A gas spring helps to raise the camera of a sewer crawler. Its lower eye swings on this part, which sticks out of an aluminium housing. All distances are from the housing's wall.

- Housing: M6 thread, 10.5 mm deep, square to the wall.
- On the part, from the wall outward: a loose plastic spacer 11 mm long with an 8.1 mm bore, then the eye, 8 mm wide with an 8.04 mm bore.
- The eye must turn freely and not slip off.
- Spring force 80 N across the part, 15.3 mm from the wall.
- Set and removed from the outer end.
- Sewage and grit.
- 150 a year.

One turned shoulder screw does the work of pin, stop and fastening. Stainless 303 machines freely and needs no coating, though it pits sooner than 304.

The shoulder is 7.96 mm thick and 19.5 mm long. Spacer and eye take 19 mm of that, so 0.5 mm is left and the eye can't be clamped. A head of 13 x 4 mm keeps the eye on; a 5 mm hexagon in it takes the key.

The spring bends the shoulder with 80 x 15.3 = 1220 N mm, which is 25 MPa at the wall. The threaded end is 9 mm long, of which the 2 mm under the shoulder are relieved to 4.6 mm, so the shoulder seats flat. If the screw worked loose, that relief would carry the bending alone, and most of it at the first thread, 2 mm inside the wall: 80 x 17.3 = 1380 N mm, which is 145 MPa, still below yield.

The model, in OpenSCAD:

```openscad
/* Lower spring pin. */

$fn = 96;

SLIP = 0.04;
SPRING_X = 45.3;
LIFT_W = 60;
PIN_HEAD = [13, 4];  // diameter, height
PIN_D = 8 - SLIP;
PIN_HEX = [5, 3];  // across flats, depth
EYE_W = 8;
PIN_END = SPRING_X + EYE_W / 2 + 0.2;

shoulder = PIN_END - LIFT_W / 2;
thread = 9;
thread_d = 6;
neck = [4.6, 2];  // diameter, length
edge = 0.3;
drill = 0.8;  // round bore below the hex
end = shoulder + PIN_HEAD[1];
eps = 0.01;

// A shoulder screw; the shoulder seats at z = 0.
module body() {
    rotate_extrude()
        polygon([
            [0, -thread],
            // thread
            [thread_d / 2 - edge, -thread],
            [thread_d / 2, -thread + edge],
            [thread_d / 2, -neck[1] - edge],
            [thread_d / 2 - edge, -neck[1]],
            // neck
            [neck[0] / 2, -neck[1]],
            [neck[0] / 2, 0],
            // shoulder
            [PIN_D / 2 - edge, 0],
            [PIN_D / 2, edge],
            [PIN_D / 2, shoulder],
            // head
            [PIN_HEAD[0] / 2 - edge, shoulder],
            [PIN_HEAD[0] / 2, shoulder + edge],
            [PIN_HEAD[0] / 2, end - edge],
            [PIN_HEAD[0] / 2 - edge, end],
            [0, end]
        ]);
}

module hex_socket() {
    across = PIN_HEX[0];
    depth = PIN_HEX[1];

    translate([0, 0, end - depth])
        cylinder(r = across / 2 / cos(30), h = depth + eps, $fn = 6);

    // Half a facet of turn keeps the bore's corners off the hex flats.
    translate([0, 0, end - depth - drill])
        rotate([0, 0, 180 / $fn])
            cylinder(d = across, h = drill + eps);

    // lead-in at the mouth
    translate([0, 0, end - 2 * edge])
        cylinder(r1 = across / 2 - edge, r2 = across / 2 + edge + eps, h = 2 * edge + eps);
}

difference() {
    body();
    hex_socket();
}
```
